In a laser blood-cell detector, light scattered forward must reach a lens while the far brighter direct beam is kept out. The part sits on the end face of the lens barrel, 16 mm outside and 12 mm inside, 26 mm from the upright sample stream and centred on the horizontal beam. It must block light up to 1.5° above and below the beam and pass light between 3° and 12° there; the laser gives 5 mW at 633 nm, the enclosure is dry and dark, and 600 are needed a year.

A horizontal bar across an open ring blocks the beam and passes scatter above and below it. At 26 mm, 1.5° is 0.68 mm, so a bar 1.5 mm high, reaching 0.75 mm each side of the axis, covers it. Light at 3° passes 1.36 mm from the axis and clears the bar.

The ring is 16 mm outside and 12 mm inside, matching the barrel's end face. It gives a 2 mm wide bonding land and takes nothing from the lens opening. Light at 12° is 5.5 mm off the axis, inside the 6 mm radius.

Ring and bar are one piece of 0.5 mm 304 stainless, laser-cut flat. That keeps the bar centred without a separate joint, and stiff enough at a 12 mm span. Black paint cuts reflections back toward the sample stream.

The part in build123d (millimetres):

```python
"""Beam stop. Its bar keeps the direct beam out of the forward lens.

Drawn lying flat: the origin is on the beam, in the face bonded to the barrel. In place z points to the sample stream, and y is upward.
"""

from build123d import *

UP = (0, 0, 1)
CUT = Mode.SUBTRACT


def block(x, y, z, mode=Mode.ADD):
    with Locations((sum(x) / 2, sum(y) / 2, sum(z) / 2)):
        Box(abs(x[1] - x[0]), abs(y[1] - y[0]), abs(z[1] - z[0]), mode=mode)


def rounds(d, starts, way, length, mode=Mode.ADD):
    """Pins, bosses or holes of one size."""
    with Locations(*[Location(Plane(start, z_dir=way)) for start in starts]):
        Cylinder(d / 2, length, align=(Align.CENTER, Align.CENTER, Align.MIN), mode=mode)


with BuildPart() as part:
    rounds(16, [(0, 0, 0)], UP, 0.5)
    rounds(12, [(0, 0, 0)], UP, 0.5, CUT)
    block((-7, 7), (-0.75, 0.75), (0, 0.5))

result = part.part
```
